In a robot's elbow, a servo motor drives an open strain wave reducer directly. One part must join motor, reducer and the elbow's barrel on one axis. Datum: the motor's mounting face, measured towards the reducer.

- Motor: pilot Ø50 x 2.5, four M4 screws on Ø70 from the motor's side, shaft Ø8.
- Reducer: Ø90, its brim seated at 8 mm, twelve M3 screws on Ø84 that run on into the barrel. The brim's diaphragm flexes inside Ø76 and must not touch.
- Barrel: end face at 2 mm, bore Ø78, outside about Ø101.
- A moving arm passes at 34 mm.
- Torque: 81 N m peak.
- The reducer runs in grease, which must not reach the motor. Dust must stay off the reducer's side.
- 450 a year.

Everything here is round and must be concentric, so I turn it from 6061 bar, in two chuckings, and drill it on the mill.

A 78 mm spigot enters the barrel, a 50 mm recess takes the motor's pilot and a 90 mm bore takes the reducer. The twelve reducer screws pass through 3.4 mm holes in the 6 mm rim into the barrel, so one set clamps all three parts. At peak torque each sees 81/(0.042 x 12) = 161 N. The motor has its own four M4 threads.

To keep the grease in, an 8 x 18 x 4 lip seal is pressed down on a lip in the floor, round the shaft. The brim lies on a flat land outside 76 mm, with room for liquid gasket. Inside that, the floor is 0.5 mm lower, so the diaphragm flexes freely. The four M4 threads come out in this floor, so the motor's screws go in with thread lock, which seals them against the grease.

A 5 mm wall runs forward round the reducer to 33 mm and leaves a 1 mm gap to the moving arm. Left open, that gap stops only chips and coarse dirt, and fine dust drifts through to the reducer. So I have a felt ring, 93 mm inside, 98 mm outside and 1.5 mm thick, glued to the wall's front face before the arm goes on. The arm squeezes it to 1 mm and slides on it, which keeps the dust out. The outside is 100 mm, just within the barrel's.

The part in FreeCAD (millimetres):

```python
"""Elbow gear housing."""

import math
import FreeCAD as App
import Part
from FreeCAD import Vector

FIT = 0.03
LEAD = 0.5
CLEARANCE = {2.5: 2.9, 3: 3.4, 4: 4.5, 5: 5.5, 6: 6.6, 10: 11}
TOP_R = 50
BARREL_END = 79


class MOTOR_100:
    pilot = 50
    pcd = 70
    shaft = 8
    angles = (45, 135, 225, 315)


class ELBOW_GEAR:
    d = 90
    height = 28
    pcd = 84
    count = 12
    screw = 3


MOTOR_FLANGE_T = 8
MOTOR_FLANGE_RIM = 6
OUTPUT_X = 82


def polar(r, angle):
    return r * math.cos(math.radians(angle)), r * math.sin(math.radians(angle))


def circle(pcd, count, start=0):
    return [polar(pcd / 2, start + 360 * k / count) for k in range(count)]


def turned(profile):
    """The solid of an (r, z) profile."""
    points = [Vector(r, 0, z) for r, z in profile]
    face = Part.Face(Part.makePolygon(points + points[:1]))
    return face.revolve(Vector(0, 0, 0), Vector(0, 0, 1), 360)


def through_holes(points, d, top, depth):
    return [Part.makeCylinder(d / 2, depth + 1, Vector(x, y, top - depth - 0.5)) for x, y in points]


MOTOR_BORE = 78


def gear_seat(gear):
    """Where a barrel ends and its gear housing begins, from the arm's middle plane, as are OUTPUT_X and BARREL_END (the housing's far end); the motor's face lies at 46 there."""
    return OUTPUT_X - gear.height - MOTOR_FLANGE_RIM


def gear_housing_profile(gear, motor, r):
    """z = 0 on the motor's face; the spigot enters the barrel and the bore pilots the reducer."""
    s, g, p, t = MOTOR_BORE / 2 - FIT / 2, gear.d / 2, motor.pilot / 2, MOTOR_FLANGE_T
    rim, seal = t - MOTOR_FLANGE_RIM, seal_d(motor) / 2
    end, land = rim + BARREL_END - gear_seat(gear), gear.pcd / 2 - 4  # inside the land, the diaphragm is free to flex
    return [(p + LEAD, 0), (s - LEAD, 0), (s, LEAD), (s, rim), (r - 2 * LEAD, rim), (r, rim + 2 * LEAD), (r, end - 2 * LEAD), (r - 2 * LEAD, end), (g + LEAD, end), (g, end - LEAD), (g, t),
            (land, t), (land - LEAD, t - LEAD), (seal + LEAD, t - LEAD), (seal, t - 2 * LEAD), (seal, 3.5), (seal - 2, 3.5), (seal - 2, 2.7), (p, 2.7), (p, LEAD)]  # the oil seal is pressed down on a lip


def seal_d(motor):
    return motor.shaft + 10


def gear_housing_holes(gear, motor):
    return (through_holes(circle(gear.pcd, gear.count), CLEARANCE[gear.screw], MOTOR_FLANGE_T, MOTOR_FLANGE_RIM)
            + through_holes([polar(motor.pcd / 2, a) for a in motor.angles], 4, MOTOR_FLANGE_T, MOTOR_FLANGE_T))  # M4


gear = ELBOW_GEAR
motor = MOTOR_100
r = TOP_R

part = turned(gear_housing_profile(gear, motor, r))
part = part.cut(gear_housing_holes(gear, motor))

result = part  # a felt ring, 93 x 98 x 1.5, is glued to its front face to keep dust out
Part.show(result)
```
